Four supply leads, each 1.4 mm thick, run under the top deck of a toy rover and must not sag onto the circuit board 15 mm below. Design a clip to hold them up. Each rover has three, so 360 a year.

Datum: the clip's fixing point on the underside of the 3 mm acrylic deck. The bundle runs along y and passes 3.5 to 7.5 mm to one side of that point, between 2 and 6 mm below the deck. Two clips sit 7 mm apart along the bundle. The leads already have plugs or solder joints at their ends, so they must go in sideways. The deck has a 2.5 mm hole at each fixing point and is reached from above. Nothing moves in use; the only force is a child's tug while wiring.

Leads that go in sideways call for an open hook. It reaches 9.5 mm from the screw and hangs 7.6 mm below the deck. Inside, a space 5.3 mm wide and 6.2 mm high takes the four leads in two rows.

The hook's tip stops 1.8 mm short of the deck. A 1.4 mm lead slips through that gap one at a time, but the bundle does not fall out.

I print the clip in PETG on its side. The layers then follow the hook's outline, and a tug bends the 1.4 mm wall along them instead of peeling them apart.

A solid block, 5.5 mm square, takes one 2.2 mm tapping screw from above in a 1.9 mm hole. The 5.5 mm width leaves 1.5 mm between the two neighbouring clips.

The part in OpenSCAD (millimetres):

```openscad
// Cable clip. A hook that opens toward -x; the origin is its screw, at the deck's underside.

$fn = 96;
eps = 0.01;

ST_PILOT = 1.9;
CLIP_W = 5.5;
CLIP_H = 7.6;
CLIP_REACH = 9.5;
CLIP_WALL = 1.4;

half = CLIP_W / 2;
floor_z = CLIP_WALL - CLIP_H;

// each corner is [x, z, radius]
hook = [
    [half, 0, 0],
    [-half, 0, 0],
    [-half, floor_z, 1],
    [CLIP_WALL - CLIP_REACH, floor_z, 1],
    [CLIP_WALL - CLIP_REACH, -1.8, 0.5],
    [-CLIP_REACH, -1.8, 0.5],
    [-CLIP_REACH, -CLIP_H, 2],
    [half, -CLIP_H, 1]
];

function xy(c) = [c[0], c[1]];
function unit(v) = v / norm(v);

// the arc that rounds the right-angled corner p, between its neighbours a and b
function corner_arc(a, p, b, r) =
    let (u = unit(a - p), v = unit(b - p), steps = $fn / 4)
    r == 0 ? [p] :
    [for (i = [0:steps])
        let (t = 90 * i / steps)
        p + r * (u * (1 - sin(t)) + v * (1 - cos(t)))];

module rounded_polygon(corners) {
    n = len(corners);
    polygon([
        for (i = [0:n - 1])
            each corner_arc(
                xy(corners[(i + n - 1) % n]),
                xy(corners[i]),
                xy(corners[(i + 1) % n]),
                corners[i][2]
            )
    ]);
}

module clip() {
    difference() {
        rotate([90, 0, 0])
            linear_extrude(height = CLIP_W, center = true)
                rounded_polygon(hook);
        translate([0, 0, -CLIP_H - eps])
            cylinder(h = CLIP_H + 2 * eps, r = ST_PILOT / 2);
    }
}

clip();
```
